Each rotor arm of a folding drone needs a hinge end. Datum: the hinge axis at mid-height, with x along the open arm. The frame's knuckle is 50 mm high and rounded to 11 mm radius about the pin, with a 1.6 mm spacer, 16 mm across, on each face, and an 8 mm shoulder bolt with a 65 mm shoulder is the pin. The arm is a 40 mm carbon tube, parallel to x and 36 mm to one side, starting at x = 50. Open, the arm stops against a frame face in the plane x = 0 that reaches 64 mm to that side; it folds 124 degrees away from that face. A lock cam of 10 mm radius presses toward that face with 900 N at x = 22, 73 mm to the side, on two tracks 6.5 to 11.6 mm above and below mid-height. A cable plug of 22 x 13 mm, 14 mm long, must pass from the hinge side into the tube. On the rear arms an 8 mm spray hose goes the same way, beside the plug's 11 mm cable. The rotor lifts with up to 250 N at x = 618. One part must serve right and left arms, turned over. Outdoors, 4,000 a year.

250 N at 618 mm is 154 N m at the hinge. If the pin alone takes it, across the 59 mm between the cheeks' middles, each cheek sees 2.6 kN. Cheeks 5.6 mm thick then bear on the 8 mm pin at about 60 MPa, which die-cast A380 can take.

At 4,000 a year a die pays, and it gives the pockets and webs for nothing. The die parts in the plane of the tube's axis, and a slide cores the barrel. Machining then finishes what must fit: pin bore, fork gap, stop face, cam seats and tube socket.

The barrel is 46 mm outside and holds 46 mm of tube in a 40.1 mm bore, which leaves a thin gap for adhesive; an M5 cross bolt backs up the bond. Webs of 5 mm lead the cheeks into the barrel. Two horns carry the cam, 450 N each. A 33 x 24 mm window lets the plug through, and then the hose beside the cable. Top and bottom are alike, so the part can be turned over.

CAD program (build123d, mm):

```python
"""Arm root. The hinge pin is Z, the open arm runs along X."""

from math import radians, tan
from build123d import *

X, Y, Z = Vector(1, 0, 0), Vector(0, 1, 0), Vector(0, 0, 1)
CUT, COMMON = Mode.SUBTRACT, Mode.INTERSECT
BASE = (Align.CENTER, Align.CENTER, Align.MIN)
CLEAR = {3: 3.4, 4: 4.5, 5: 5.5, 6: 6.6, 8: 9}  # ISO 273 medium
DRAFT = 1
CAST_DRAFT = 1.5


def shape(points, plane=Plane.XY, radius=0, inset=0):
    """A closed outline, with round corners or moved inward if asked."""
    with BuildSketch() as sketch:
        area = sum(a[0] * b[1] - b[0] * a[1] for a, b in zip(points, [*points[1:], points[0]]))
        Polygon(*(points if area > 0 else points[::-1]), align=None)
        if inset:
            offset(amount=-inset, kind=Kind.INTERSECTION)
        if radius:
            fillet(sketch.vertices(), radius)
    return plane * sketch.sketch


def rect(u0, u1, v0, v1):
    return [(u0, v0), (u1, v0), (u1, v1), (u0, v1)]


def both(half):
    """An outline that is symmetric about its first axis."""
    return [*half, *((u, -v) for u, v in half[::-1] if v)]


def lean(height, angle=DRAFT):
    return height * tan(radians(angle))


def level(z):
    return Plane.XY.offset(z)


def side(y):
    """The plane at y whose outlines are (x, z); it looks toward -y."""
    return Plane.XZ.offset(-y)


def spin(profile, mode=Mode.ADD):
    """Revolves (radius, z) about Z."""
    revolve(shape(profile, Plane.XZ), Axis.Z, mode=mode)


def prism(outline, plane, length, taper=0, mode=Mode.ADD):
    """An outline raised from a plane with draft; a negative length goes the other way."""
    with BuildPart() as raised:
        extrude(outline, abs(length), taper=taper)
        if length < 0:
            mirror(about=Plane.XY, mode=Mode.REPLACE)
    add(plane * raised.part, mode=mode)


def lens(outline, plane, length, taper=DRAFT, mode=Mode.ADD):
    """An outline raised both ways from a parting plane."""
    with BuildPart() as raised:
        extrude(outline, length, taper=taper)
        mirror(about=Plane.XY)
    add(plane * raised.part, mode=mode)


def block(x0, x1, y0, y1, z0, z1, radius=0, taper=0, mode=Mode.ADD):
    """A rectangle at z0, raised or sunk to z1."""
    prism(shape(rect(x0, x1, y0, y1), radius=radius), level(z0), z1 - z0, taper, mode)


def peg(at, along, d, length, taper=0, mode=Mode.ADD):
    """A round boss or cored hole that starts d across."""
    with Locations(Plane(at, z_dir=along)):
        if taper:
            Cone(d / 2, d / 2 - lean(length, taper), length, align=BASE, mode=mode)
        else:
            Cylinder(d / 2, length, align=BASE, mode=mode)


def hole(at, along, d, depth, **more):
    return dict(at=tuple(at), along=tuple(along), d=d, depth=depth, **more)


def drill(holes):
    for h in holes:
        r, mouth = h.get("ream", h["d"]) / 2, h.get("tap", h.get("ream", h["d"])) / 2
        profile = [(0, 0), (mouth, 0)]
        if "countersink" in h:
            profile[1:] = [(h["countersink"] / 2, 0), (mouth, h["countersink"] / 2 - mouth)]
        if "tap" in h:
            profile += [(mouth, h["tap_depth"]), (r, h["tap_depth"])]
        profile += [(r, h["depth"]), (0, h["depth"] + 0.6 * r)]
        place = Plane(h["at"], z_dir=h["along"])
        revolve(place * shape(profile, Plane.XZ), Axis(h["at"], h["along"]), mode=CUT)


def turned(profile):
    with BuildPart() as part:
        spin(profile)
    return part.part


THIN_NUT_H = 2  # ISO 4035 M4
ARM_OFFSET = 36  # of the tube from the hinge pin
CORNER_H = 50
PIN_D = 8
LOCK_Y, LOCK_ANCHOR, STUD_L = 73, -10, 35  # the lock's line beside the open arm
TUBE_D = 40
TUBE_FROM = 50
ROOT_BOX, ROOT_L, BARREL_D = 28, 96, 46
WASHER_T = 1.6
FORK_GAP = CORNER_H + 2 * WASHER_T + 0.2
ROOT_TOP = 33.5
ROOT_FLOOR = 6
CHEEK_WEB, CHEEK_WEB_T = 9, 5  # the webs between cheeks and barrel stand off the parting, toward the hinge
ROOT_WALL, ROOT_POCKET_TOP, ROOT_POCKET_Y = 4.5, 28.5, 60.1
WINDOW = (13, 46, -12, 12)  # the cable leaves here
CHEEK_X, CHEEK_Y, CHEEK_R = 12, 11.5, 4.5  # the seats of the hinge spacers
CAM_R = 10
CAM_THROW = 2.4
PIN_FLAT = 3.4
SPRING_FREE = 4.8
SPRING_FITTED = 4.1
SPRING_GAP = SPRING_FREE - SPRING_FITTED + 0.1  # between the nut at the end of the lock's stud and the lever's pin
STUD_END_X = LOCK_ANCHOR + PIN_FLAT + STUD_L
LEVER_X = STUD_END_X + THIN_NUT_H + SPRING_GAP + PIN_FLAT
SEAT_R = 12.5
HORN_X = LEVER_X - CAM_THROW - CAM_R + 0.04  # where the cam bears on the arm
HORN_Z, SEAT_HALF = 9.2, 14
CHEEK_SEAT, BOLT_SEAT = (32.3, 14), (22.3, 11)  # spot faces for the hinge's heads and the tube's bolt: height and diameter
ROOT_MID = side(ARM_OFFSET)
TUBE_BOLT, TUBE_SOCKET, SOCKET_FLOOR_X = 78, TUBE_D + 0.1, TUBE_FROM - 1
ROOT_HOLES = [hole((TUBE_BOLT, ARM_OFFSET, BOLT_SEAT[0]), -Z, CLEAR[5], BARREL_D + 2)]


def root_bore():
    """The slide's core."""
    with BuildPart() as part:
        peg((ROOT_L + 40, ARM_OFFSET, 0), -X, TUBE_D + 0.15, ROOT_L + 40 - ROOT_FLOOR, 0.6)
    return part.part


def root_pocket(s, low, floor):
    """Cored from the lock's side, under a cheek."""
    with BuildPart() as part:
        prism(shape(rect(ROOT_WALL, ROOT_BOX - ROOT_WALL, *sorted((s * low, s * ROOT_POCKET_TOP))), radius=2), side(ROOT_POCKET_Y), ROOT_POCKET_Y - floor, CAST_DRAFT)
    return part.part


def web_pocket(s):
    """It reaches over the barrel's crest to the back of the web."""
    return root_pocket(s, BARREL_D / 2 - 0.5, ARM_OFFSET - CHEEK_WEB + CHEEK_WEB_T)


def root_casting():
    """A short fork on a slim barrel; gussets in the parting lead its cheeks down to the barrel."""
    top, r, cheek = ROOT_TOP, BARREL_D / 2, FORK_GAP / 2 - 0.6
    with BuildPart() as slab:
        lens(shape(both([(-20, top), (ROOT_BOX - 4, top), (ROOT_BOX + 2, top - 6)])), ROOT_MID, 60, CAST_DRAFT)
        with BuildSketch() as plan:
            Circle(13)
            add(shape([(-13, 0), (7, -11), (ROOT_BOX - 2, 16), (ROOT_BOX, ARM_OFFSET), (ROOT_BOX - 0.7, 60), (0, 60), (-14, ARM_OFFSET)]))
        extrude(plan.sketch, top, both=True, mode=COMMON)
        for s in (1, -1):  # the fork's gap, from each side of the parting
            prism(shape(rect(-40, -0.75, 1 - FORK_GAP / 2, FORK_GAP / 2 - 1)), ROOT_MID, s * 60, -0.8, CUT)
        prism(shape(rect(-5, 60, -cheek, cheek)), side(12), 30, -0.8, CUT)
    with BuildPart() as part:
        add(slab.part)
        prism(shape(rect(ROOT_WALL, ROOT_BOX + 8, 0.3 - cheek, cheek - 0.3), radius=1.5), side(11.9), CHEEK_WEB + 11.9 - ARM_OFFSET, CAST_DRAFT, CUT)
        for s in (1, -1):
            add([root_pocket(s, HORN_Z + 5, ARM_OFFSET + 2), web_pocket(s)], mode=CUT)
        prism(shape(rect(ROOT_WALL, ROOT_BOX - ROOT_WALL, 3.4 - HORN_Z, HORN_Z - 3.4), radius=2), side(ROOT_POCKET_Y), 5, CAST_DRAFT, CUT)
        lens(shape(both([(ROOT_BOX - 3, top - 3.5), (TUBE_FROM, r - 3)])), ROOT_MID, 2.5, 5)
        add(Plane((0, ARM_OFFSET, 0), Y, X) * turned([(0, 2), (r - 0.5, 2), (r - 0.5, TUBE_FROM - 3), (r, TUBE_FROM - 2), (r, ROOT_L - 9), (r - 1, ROOT_L - 7), (r - 1, ROOT_L), (0, ROOT_L + 1)]))
        for s in (1, -1):  # the horns that the cam bears on
            prism(shape(rect(HORN_X - 14, HORN_X + 2.5, s * HORN_Z - 3.2, s * HORN_Z + 3.2), radius=1), side(54), -24, CAST_DRAFT)
        add(root_bore(), mode=CUT)
        add(root_window(0), mode=CUT)
    return part.part


def root_window(inset):
    with BuildPart() as part:
        prism(shape(rect(*WINDOW), radius=9 - inset, inset=inset), side(ARM_OFFSET - 12), 14, -3)
    return part.part


with BuildPart() as part:
    add(root_casting())
    peg((SOCKET_FLOOR_X, ARM_OFFSET, 0), X, TUBE_SOCKET, ROOT_L, mode=CUT)
    peg((ROOT_L + 1, ARM_OFFSET, 0), -X, TUBE_SOCKET + 3, 1.5, 45, CUT)
    block(-40, 0, -30, 70, -FORK_GAP / 2, FORK_GAP / 2, mode=CUT)
    prism(shape(rect(-30, CHEEK_Y, -FORK_GAP / 2, FORK_GAP / 2), radius=CHEEK_R), Plane.YZ.offset(-1), CHEEK_X + 1, mode=CUT)
    peg((HORN_X + SEAT_R, LOCK_Y, -SEAT_HALF), Z, 2 * SEAT_R, 2 * SEAT_HALF, mode=CUT)
    peg((0, 0, -40), Z, PIN_D, 80, mode=CUT)
    for s in (1, -1):
        for (x, y), (z, d) in (((0, 0), CHEEK_SEAT), ((TUBE_BOLT, ARM_OFFSET), BOLT_SEAT)):
            peg((x, y, s * z), Z * s, d, 3, mode=CUT)
        peg((0, 0, s * CHEEK_SEAT[0]), -Z * s, PIN_D + 0.8, 0.4, 45, CUT)
    drill(ROOT_HOLES)

result = part.part
```
